Riders on our pallet truck lean sideways against two padded steel arms, and this is the soft inner half of the pad, the side that meets the hip. It covers the flat face of the outer half, in which the arm's 34 mm tube lies level with that face. The shared outline is 425 mm long and symmetrical: 50 wide at the top, 112 at 75 mm down, 124 at 295 and 96 at the bottom, with corners of R15, R110, R500 and R46. Count on 300 N from a leaning rider. The tubes' inner sides are 656 mm apart, and at least 600 must stay free between the cushions. Indoors, 600 a year.

There are 28 mm to spend on each side. The cushion takes 16, which leaves 624 mm between the pair and still puts a soft layer over the steel tube.

Moulded foam suits a part that only has to give, but it must be a firm one: 300 N on a patch of 100 x 100 mm is 30 kPa, and soft upholstery foam, which yields 40% at about 4 kPa, would go nearly flat over the tube. The outer half gives way beside the tube, so the steel takes more than its share: all 300 N on 100 mm of its 34 mm width would be 88 kPa. A foam that takes about 90 kPa at 40% compression should then give about 6 mm and keep nearly 10 over the steel. The tube is round and presses hardest along its crest, so a sample should be pressed against it with 300 N before the mould is made. The back is flat and follows the outer half's outline, so the two can be glued together on both sides of the tube, and the tube is shut in between them.

The sides lean in by 6°, which lets the cushion out of a simple open mould. The edge toward the rider is rounded at 10 mm, so that nothing hard-edged presses on a hip or catches clothing. The shape is symmetrical, so the same piece fits the right and the left arm.

CAD program (FreeCAD, mm):

```python
"""Guard cushion: x runs down the pad from its top end, z from the glued back toward the rider."""

import math
import FreeCAD as App
import Part
from FreeCAD import Vector

Z = Vector(0, 0, 1)


def sin(degrees):
    return math.sin(math.radians(degrees))


def tan(degrees):
    return math.tan(math.radians(degrees))


def around(half):
    """A half outline in (x, y), completed across the centre line."""
    return [*half, *[(p[0], -p[1], *p[2:]) for p in reversed(half)]]


PAD_L = 425
PAD_W = 120


def outline(points, z):
    """A closed wire at height z around corners (x, y, radius)."""
    spots, stops = [Vector(p[0], p[1], z) for p in points], []
    for k, here in enumerate(spots):
        back = (spots[k - 1] - here).normalize()
        ahead = (spots[(k + 1) % len(spots)] - here).normalize()
        half, r = math.degrees(back.getAngle(ahead)) / 2, points[k][2]
        middle = here + (back + ahead).normalize() * (r / sin(half) - r)
        stops.append((here + back * (r / tan(half)), middle, here + ahead * (r / tan(half))))
    edges = []
    for k, (start, middle, end) in enumerate(stops):
        edges.append(Part.Arc(start, middle, end).toShape())
        edges.append(Part.LineSegment(end, stops[(k + 1) % len(stops)][0]).toShape())
    return Part.Wire(edges)


def shifted(points, by):
    """The corners moved to the left of their direction of travel; radii follow."""
    spots, out = [Vector(p[0], p[1], 0) for p in points], []
    for k, here in enumerate(spots):
        before = (here - spots[k - 1]).normalize()
        after = (spots[(k + 1) % len(spots)] - here).normalize()
        moved = here + Z.cross(before + after) * (by / (1 + before.dot(after)))
        out.append((moved.x, moved.y, points[k][2] - math.copysign(1, before.cross(after).z) * by))
    return out


def drafted(points, height, lean, edge):
    """A block on an anticlockwise outline, with leaning sides and a rounded top edge."""
    block = Part.makeLoft([outline(shifted(points, z * tan(lean)), z) for z in (0, height)], True, True)
    top = [e for e in block.Edges if e.CenterOfMass.z > height - 0.01]
    return block.makeFillet(edge, top)


PAD_PLAN = around([(0, -25, 15), (75, -PAD_W / 2 + 4, 110), (PAD_L - 130, -PAD_W / 2 - 2, 500), (PAD_L, -PAD_W / 2 + 12, 46)])

result = drafted(PAD_PLAN, 16, 6, 10)
Part.show(result)
```
